Flux and solder balls must be kept off the ball screw and shaft coupling of a horizontal axis, which is mounted on edge so that its open side faces forward. Measure y from the outer face of its floating end. Two supports share one mounting plane: the first from y = 0 to 25, the second from 675 to 755, narrowing to 64 mm wide beyond y = 705. Each has two M4 threads at x = ±24, at y = 14 and y = 693. A cap on the floating end stands 3 mm in front of the mounting plane, and the motor's plugs, beyond the second support, stand 8 mm in front of it. The coupling opening lies from y = 706 to 742 and is 32 mm wide. A carriage travels between the supports: its body passes 3 mm behind the mounting plane, its arms have inner faces at x = ±55, and its load passes 8 mm in front. We build 200 a year.

The guard has to lie still inside a moving carriage, so I use a flat strip held only at its ends. With the axis on edge, gravity acts in the plane of the strip and does not pull it toward the carriage.

It is 2 mm 5052 aluminium, laser cut and anodised against flux. The thickness leaves 3 mm behind and 6 mm in front. At 106 mm wide it covers as much as the carriage arms allow, with 2 mm at each side.

Past y = 705 the strip narrows to 64 mm, like the support under it, and continues to 754.5 mm to close the coupling opening. Four 4.5 mm holes take M4 button screws; with them out, the strip is drawn 4 mm forward, which leaves 2 mm to the load, and slides off over the cap at the floating end to give access to the screw and coupling. The motor's plugs block the other end. The corners at the coupling end have a 3 mm radius.

The part in FreeCAD (millimetres):

```python
"""X cover."""

import FreeCAD as App
import Part
from FreeCAD import Vector

SKIN = 2
X_STROKE = 450
SLIDER_L = 146
END_L = 25
BUFFERS = (8, 30)
OVERRUN = 8
BRACKET_L = 80
BRACKET_SEAT = 30
COVER_U, COVER_SCREW_U, COVER_SCREW_V = 53, 24, 14
SLIDER_V = END_L + BUFFERS[0] + OVERRUN + SLIDER_L / 2
CLEAR = {3: 3.4, 4: 4.5, 5: 5.5, 6: 6.6, 8: 9, 10: 11}
Z = Vector(0, 0, 1)
BOTH = (-1, 1)


def rods(d, points, way, length):
    return [Part.makeCylinder(d / 2, length, Vector(*p), way) for p in points]


def holes(shape, d, points, way, depth):
    return shape.cut(rods(d, points, way, depth))


def prism(outline, depth):
    """Extrudes an outline of (x, y) or (x, y, corner radius) along z."""
    points = [Vector(p[0], p[1], 0) for p in outline]
    solid = Part.Face(Part.makePolygon(points + points[:1])).extrude(Z * depth)
    for x, y, radius in (p for p in outline if len(p) > 2):
        middle = Vector(x, y, depth / 2)
        corner = [e for e in solid.Edges if e.CenterOfMass.distanceToPoint(middle) < 0.001]
        solid = solid.makeFillet(radius, corner)
    return solid


def base_length(stroke):
    return SLIDER_V + stroke + SLIDER_L / 2 + OVERRUN + BUFFERS[1] + BRACKET_SEAT


def bracket_v(stroke):
    return base_length(stroke) - BRACKET_SEAT


def cover_screws(stroke):
    return [(s * COVER_SCREW_U, v) for s in BOTH for v in (COVER_SCREW_V, bracket_v(stroke) + COVER_SCREW_V + 4)]


def module_cover(stroke):
    length = bracket_v(stroke) + BRACKET_L - 0.5
    cover = prism([
        (-COVER_U, 0.5),
        (COVER_U, 0.5),
        (COVER_U, base_length(stroke), 3),
        (32, base_length(stroke), 3),
        (32, length, 3),
        (-32, length, 3),
        (-32, base_length(stroke), 3),
        (-COVER_U, base_length(stroke), 3),
    ], SKIN)
    return holes(cover, CLEAR[4], [(*p, 0) for p in cover_screws(stroke)], Z, SKIN)


def make_x_cover():
    return module_cover(X_STROKE)


result = make_x_cover()
Part.show(result)
```
